The rim of an indoor blimp is held open by a ring of ten carbon tubes, each 8 mm outside and 6 mm inside. They are bought straight and sprung to a circle of 1,439 mm radius. Design the joint between two tube ends. One end will be bonded, and the other must slide in by hand when the ring is put together.

The sprung tubes bend the joint constantly with 11.4 N m. A cloth sleeve of 20 mm bore passes round it, with a gas cell of thin film nearby. The hall air may be damp, and carbon touches the joint all the time. Weight matters. We need 250 a year.

The joint lives under a steady bend, so its section comes first. A plain outside sleeve, 10 mm across with an 8.1 mm bore, has a section modulus of 56 mm³. At 11.4 N m that gives about 205 MPa. In 7075-T6 this is less than half of yield, with a wall of only 0.95 mm.

The length is 80 mm, so each tube enters by 40 mm. The prying force at the ends falls as this lap grows. The bore leaves 0.1 mm on the tube's diameter, enough for a film of glue at one end and a sliding fit at the other.

It is cut from drawn tube, faced and reamed, which leaves little to machine on 250 pieces. Chamfers of 0.2 mm at both ends, inside and out, lead the carbon in and take the sharp edge off near cloth and film. Black anodising separates the aluminium from the carbon, which would otherwise corrode it in damp air.

The part in build123d (millimetres):

```python
"""Ferrule."""

from build123d import *

FERRULE_L, FERRULE_D, FERRULE_BORE, FERRULE_CHAMFER = 80, 10, 8.1, 0.2  # the sprung ring bends it with 11.4 N m, 205 MPa
FOOT = (Align.CENTER, Align.CENTER, Align.MIN)


def tube(d, bore, length):
    with BuildPart() as part:
        Cylinder(d / 2, length, align=FOOT)
        Hole(bore / 2)
    return part.part


d = FERRULE_D
bore = FERRULE_BORE
length = FERRULE_L

with BuildPart() as part:
    add(tube(d, bore, length))
    chamfer(part.edges().filter_by(GeomType.CIRCLE), FERRULE_CHAMFER)

result = part.part
```
